This upright joins one track of a row-straddling robot to its deck. From the ground and the track's centreline, it meets four spacers with 7 mm pilots and M5 threads at ±44 mm, 188 and 228 mm high; two cross bars with M4 threads at ±82 mm, 329 and 344 mm high; and a tie block with two 4.5 mm holes at ±13 mm, 158 mm high. The deck's underside is at 368 mm, and its skirts, inner faces at ±86 mm, hang down to 354 mm. It carries an M4 cable clip at (52, 254), a 4 mm rope near both upper corners and, on one side, an M10 latch at (0, 330). On the other a 15 mm plug passes at (36, 343), and on both sides a 16 mm boss enters its plane at (0, 204). Turning pushes the track outward with 35 N at ground level. Twenty a year, used wet.

All the joints lie in one plane, so a flat plate does the job: 6 mm 6061 aluminium, laser cut, then drilled and tapped in a jig and tumbled.

It is 180 mm wide where the cross bars and rope attach and narrows to a foot for the tie block. The top corners step in to ±84 mm above 352 mm, which leaves 2 mm to the skirts.

One large window saves weight and clears the boss. Its two upper bays, about 42 mm wide, let the plug through, and the 40 mm tongue between them carries the latch in a 10.5 mm hole.

Spacer pilots sit in 7.2 mm holes, so they place the track and the screws only clamp. The rope gets 6 mm holes.

Without the tie, 35 N would bend the plate with 10.9 N m at the rope holes. About 45 mm of width is left there: 10,900 / (45 × 6² / 6) = 40 MPa. Strength is ample; the tie is there for stiffness.

CAD program (build123d, mm):

```python
"""Leg."""

from functools import cache
from build123d import *

CLEAR = {3: 3.4, 4: 4.5, 5: 5.5, 6: 6.6}  # clearance holes


def paired(*points):
    return [(s * x, y) for x, y in points for s in (1, -1)]


LEG_HOLES = paired((44, 188), (44, 228))
LEG_PILOT_HOLE = 7.2
MID_ROD_Z = 158
ROD_BLOCK_HOLES = paired((13, 0))
LEG_T = 6
DECK_L = 168
DECK_Z = 368
BEND_R = 2
SKIRT_Y = DECK_L / 2 + BEND_R
BAR_T = 8
BAR_Y = SKIRT_Y - BAR_T / 2
BAR_HOLES = paired((BAR_Y, 329), (BAR_Y, 344))
LEG_OUTLINE = [(22, 146, 10), (54, 178, 12), (72, 262, 30), (90, 302, 10), (90, 352, 2), (DECK_L / 2, 352, 0), (DECK_L / 2, DECK_Z, 2)]
LEG_WINDOW = [(16, 172, 8), (33, 186, 10), (33, 238, 20), (62, 312, 10), (62, 354, 8), (20, 354, 8), (20, 316, 10)]  # its upper bays let the pack's plug through
ROPE_HOLE = 6
ROPE_AT = (79, 311)
CLIP_AT = (52, 254)
LEG_THREADS = [CLIP_AT] + [(y, MID_ROD_Z + z) for y, z in ROD_BLOCK_HOLES]
LATCH_Z = 330
LATCH_HOLE = 10.5


def rounded(corners):
    """A polygon of (x, y, corner radius)."""
    with BuildSketch() as shape:
        Polygon(*[c[:2] for c in corners], align=None)
        for x, y, r in corners:
            if r:
                fillet(shape.vertices().sort_by_distance((x, y, 0))[0], r)
    return shape.sketch


def mirrored(corners):
    return [(-x, y, r) for x, y, r in corners[::-1]]


def symmetric(half):
    return rounded(half + mirrored(half))


@cache
def make_leg():
    with BuildPart() as leg:
        extrude(symmetric(LEG_OUTLINE), LEG_T)
        extrude(symmetric(LEG_WINDOW), LEG_T, mode=Mode.SUBTRACT)
        with Locations(*LEG_HOLES):
            Hole(LEG_PILOT_HOLE / 2)
        with Locations(*BAR_HOLES):
            Hole(CLEAR[4] / 2)
        with Locations(*paired(ROPE_AT)):
            Hole(ROPE_HOLE / 2)
        with Locations(*LEG_THREADS):
            Hole(4 / 2)  # tapped M4
        with Locations((0, LATCH_Z)):
            Hole(LATCH_HOLE / 2)  # the latch sits in the right leg
    return leg.part


result = make_leg()
```
